A robot's face is a tinted acrylic cover that lies flush in a window of its ball-shaped head, 224 mm across, and this part frames it and hides the gap. Seen from the front, the window is 158 x 120 mm with 36 mm corners, its middle 10 mm below the ball's centre, and the cover is 0.4 mm smaller all round. The cover is peeled off to reach the electronics behind it, the eyes and mouth in it stay at least 9 mm from its edge, and guests see the frame from half a metre. One a robot, so 150 a year.

The frame has to follow a ball: at the sides of the window its surface lies about 33 mm further back than in the middle. A ring cut from flat sheet would have to bend both ways, so I print it in resin, front up, and sand and paint it.

It is 5 mm wide. One millimetre lies over the head and 4 mm over the window, so it covers the 0.4 mm gap and still has 3.6 mm of cover to be glued to. Outside it measures 160 x 122.

I bond it to the cover only, with 0.2 mm for the glue. The millimetre over the head stays loose, so rim and cover come off together when the electronics need attention.

At 1.5 mm thick it stands out just enough to look like a frame. It is flexible by itself, but once bonded the acrylic holds it in shape.

The model, in build123d:

```python
"""Face rim."""

from build123d import *

HEAD_R = 112
FACE_W = 158
FACE_H = 120
FACE_R = 36
FACE_Z = -10
RIM_IN, RIM_OUT, RIM_T, RIM_GLUE = 4, 1, 1.5, 0.2  # the face's rim laps the seam between cover and head


def ball(radius):
    with BuildPart() as sphere:
        Sphere(radius, rotation=(0, 0, 90))
    return sphere.part


def face_outline(inset=0):
    with BuildSketch() as outline:
        with Locations((0, FACE_Z)):
            RectangleRounded(FACE_W - 2 * inset, FACE_H - 2 * inset, FACE_R - inset)
    return outline.sketch


def forward(sketch, start=0):
    """A sketch of the face's plane, drawn out to the front."""
    with BuildPart() as prism:
        with BuildSketch(Plane.XZ.offset(start)):
            add(sketch)
        extrude(amount=2 * HEAD_R)
    return prism.part


with BuildPart() as rim:
    add(forward(face_outline(-RIM_OUT) - face_outline(RIM_IN)) & ball(HEAD_R + RIM_GLUE + RIM_T))
    add(ball(HEAD_R + RIM_GLUE), mode=Mode.SUBTRACT)

result = rim.part
```
